Inside a robot's closed head, this carriage joins four guide blocks and a ball-nut housing to a slide plate outside. Take as datum the middle of the face that lies on the blocks. The blocks are centred at x ±33, z ±18, each with four M3 threads 20 apart across and 15 apart in height. The housing's M3 threads are at x ±13.5, z −7 and +2. A cover sheet stands 8 to 9 mm in front, with two upright slots at x ±33. They are only 4 wide, to keep fingertips out. The slide plate's rear face is 12 in front, and it is fixed at x ±33, z −24, 0 and 24 by M3 screws. Side covers leave 96 mm of width. Bump stops leave 64 mm of height beyond the 120 mm stroke. The slide and its load weigh 85 N and hang 69 in front of the screw; 200 a year.

The connection has to pass through two 4 mm slots, so the saddle is a flat plate with two thin ears. Plate and ears are milled from one piece of 6061-T6. The ears are 3 wide, which leaves 0.5 a side in the slots, and end 12 from the datum, where the slide plate is drawn against them. They are interrupted for 7 mm at each of the six screws, which run in the same slots and enter threads in the plate.

The plate is 7 thick and so ends 1 mm behind the cover. Screw heads must not stand out in that gap, so the twenty clearance holes are counterbored 4 deep, with 3 mm left under the head.

At 94 x 62 it clears the side covers and the bump stops by 1 mm each. The overhang from the screw gives 85 x 0.069 = 5.9 N·m, or 81 N on each block at their 36 mm spacing.

The model, in CadQuery:

```python
"""Z saddle."""

import cadquery as cq

RAIL_12_HOLES = (15, 20)
Z_GAUGE = 66
Z_BLOCK_PITCH = 36
SLIDE_Z = 166
NUT_Z = 144
HOUSING_SCREWS = 27
HOUSING_SCREW_ZS = (15, 24)
Z_SADDLE_W, Z_SADDLE_H, Z_SADDLE_T, Z_EAR_H, Z_EAR_SCREW_ZS = 94, 62, 7, 12, (-24, 0, 24)
Z_EAR_W = 3
CLEAR = {3: 3.4, 4: 4.5, 5: 5.5, 6: 6.6, 8: 9}
SINK = {3: 6, 4: 8, 5: 10}


def pair(spacing, middle=0):
    return middle - spacing / 2, middle + spacing / 2


BLOCK_SINK = 4

# points on the ZX plane: (z, x)
Z_BLOCK_PLACES = [(z, x) for x in pair(Z_GAUGE) for z in pair(Z_BLOCK_PITCH)]
Z_SADDLE_SCREWS = [
    (sz, sx)
    for z, x in Z_BLOCK_PLACES
    for sx in pair(RAIL_12_HOLES[1], x)
    for sz in pair(RAIL_12_HOLES[0], z)
]
Z_EAR_SCREWS = [(z, x) for x in pair(Z_GAUGE) for z in Z_EAR_SCREW_ZS]
Z_HOUSING_SCREWS = [(NUT_Z + z - SLIDE_Z, x) for x in pair(HOUSING_SCREWS) for z in HOUSING_SCREW_ZS]

top = cq.Workplane("ZX", origin=(0, Z_SADDLE_T, 0))

# gaps in each ear, through which the slide plate's screws pass
gaps = (
    top.pushPoints([(z, 0) for z in Z_EAR_SCREW_ZS])
    .rect(7, Z_SADDLE_W)
    .extrude(Z_EAR_H - Z_SADDLE_T)
)

saddle = (
    cq.Workplane("ZX")
    .rect(Z_SADDLE_H, Z_SADDLE_W)
    .extrude(Z_SADDLE_T)
    .pushPoints([(0, x) for x in pair(Z_GAUGE)])
    .rect(Z_SADDLE_H, Z_EAR_W)
    .extrude(Z_EAR_H)
    .cut(gaps)
    .copyWorkplane(cq.Workplane("ZX", origin=(0, Z_SADDLE_T, 0)))
    .pushPoints(Z_SADDLE_SCREWS + Z_HOUSING_SCREWS)
    .cboreHole(CLEAR[3], SINK[3], BLOCK_SINK)
    .pushPoints(Z_EAR_SCREWS)
    .hole(3)
)

result = saddle
```
